One side of a crop-spraying drone's landing gear is wanted: two legs and the runner between them. Measure from the ground below the drone's middle, x sideways and y lengthwise. Each leg enters a socket of 25.6 mm bore whose axis starts at x = 170, y = ±175, z = 459 and leans 20° outward along the diagonal; the bore runs from 10 to 46 mm down that axis, with a horizontal 5.5 mm cross hole at 33 mm. The sockets are bolted up under the drone's frame, and can be slid onto the legs first. The runner's axis lies 19 mm above ground, inside rubber pads made for a 25.4 mm round, centred at y = -85 and 150. A clamp of the same bore, with 5 mm vertical pegs, grips it at y = 35. In a bad landing one side takes 1,516 N. It stands in wet crops and fertiliser. Yearly need: 400, left and right together.

One bent tube makes both legs and the runner, with no weld to crack or corrode. It is 25.4 × 1.6 mm 6061, bent soft in T4 to a 55 mm centreline radius, then aged to T6 and painted.

With half the landing load on each leg, 758 N acts 144 mm outside the socket's mouth: 109 N m. Over a section modulus of 670 mm³ that is 163 MPa, against a yield of 240 MPa. The pads sit inward of the feet, so the runner bends too and may yield at its peg holes; a drop test must settle that.

Each leg ends 10.3 mm down the socket's axis, just short of its floor, and has a 5.5 mm cross hole for the bolt. The runner has 5.1 mm peg holes at both y = 35 and y = -35. Turned half round, the same frame therefore fits the other side.

The part in FreeCAD (millimetres):

```python
"""Skid frame."""

import math
import FreeCAD as App
import Part
from FreeCAD import Vector

FRAME_X, FRAME_Y, FRAME_Z = 180, 185, 485  # middles of the beams of the drone's frame
CLEAR = {3: 3.4, 4: 4.5, 5: 5.5, 6: 6.6}
BEAM_H = 52
LEG_D, LEG_WALL, LEG_SPLAY, LEG_BEND_R, LEG_TOP_X, SKID_Z = 25.4, 1.6, 20, 55, -14, 19
LEG_END = 10.3
SOCKET_BOLT = 33
CROSS_Y = 35
PEG_D = 5
ROOT2 = math.sqrt(2)
FRAME_UNDER = FRAME_Z - BEAM_H / 2
DOWN = Vector(0, 0, -1)
SIDES = (1, -1)

LEG_WAY = Vector(math.sin(math.radians(LEG_SPLAY)), 0, -math.cos(math.radians(LEG_SPLAY)))


def down_leg(t, y=0):
    """The point t down the leg's axis and y across it, in the socket's own frame: x outward along the diagonal, z up from the socket's top."""
    return Vector(LEG_TOP_X, y, 0) + LEG_WAY * t


def leg_point(sy, t, across=0):
    """A point of the right skid frame, t down its front (-1) or rear (1) leg."""
    p = down_leg(t, across)
    return Vector(FRAME_X + (p.x - sy * p.y) / ROOT2, sy * FRAME_Y + (sy * p.x + p.y) / ROOT2, FRAME_UNDER + p.z)


def bend(before, corner, after):
    """The start, middle and end of the arc that rounds a corner of the skid's path."""
    u = (before - corner).normalize()
    v = (after - corner).normalize()
    half = u.getAngle(v) / 2
    setback = LEG_BEND_R / math.tan(half)
    middle = corner + (u + v).normalize() * (LEG_BEND_R / math.sin(half) - LEG_BEND_R)
    return corner + u * setback, middle, corner + v * setback


LEG_LONG = (SKID_Z - FRAME_UNDER) / LEG_WAY.z
SKID_PATH = [leg_point(-1, LEG_END), leg_point(-1, LEG_LONG), leg_point(1, LEG_LONG), leg_point(1, LEG_END)]
SKID_X = SKID_PATH[1].x

# each hole: start, direction, diameter; they start 1 mm outside the tube
SKID_HOLES = [(leg_point(k, SOCKET_BOLT, LEG_D / 2 + 1), leg_point(k, 0, -1) - leg_point(k, 0), CLEAR[5]) for k in SIDES]
SKID_HOLES += [(Vector(SKID_X, k * CROSS_Y, SKID_Z + LEG_D / 2 + 1), DOWN, PEG_D + 0.1) for k in SIDES]

front = bend(*SKID_PATH[:3])
rear = bend(*SKID_PATH[1:])
path = Part.Wire([
    Part.LineSegment(SKID_PATH[0], front[0]).toShape(),
    Part.Arc(*front).toShape(),
    Part.LineSegment(front[2], rear[0]).toShape(),
    Part.Arc(*rear).toShape(),
    Part.LineSegment(rear[2], SKID_PATH[3]).toShape(),
])


def rod(radius):
    """A solid round bar along the skid's path."""
    profile = Part.Wire([Part.Circle(SKID_PATH[0], SKID_PATH[1] - SKID_PATH[0], radius).toShape()])
    return path.makePipeShell([profile], True, False)


skid = rod(LEG_D / 2).cut(rod(LEG_D / 2 - LEG_WALL))
for at, along, d in SKID_HOLES:
    skid = skid.cut(Part.makeCylinder(d / 2, LEG_D + 2, at, along))

result = skid
Part.show(result)
```
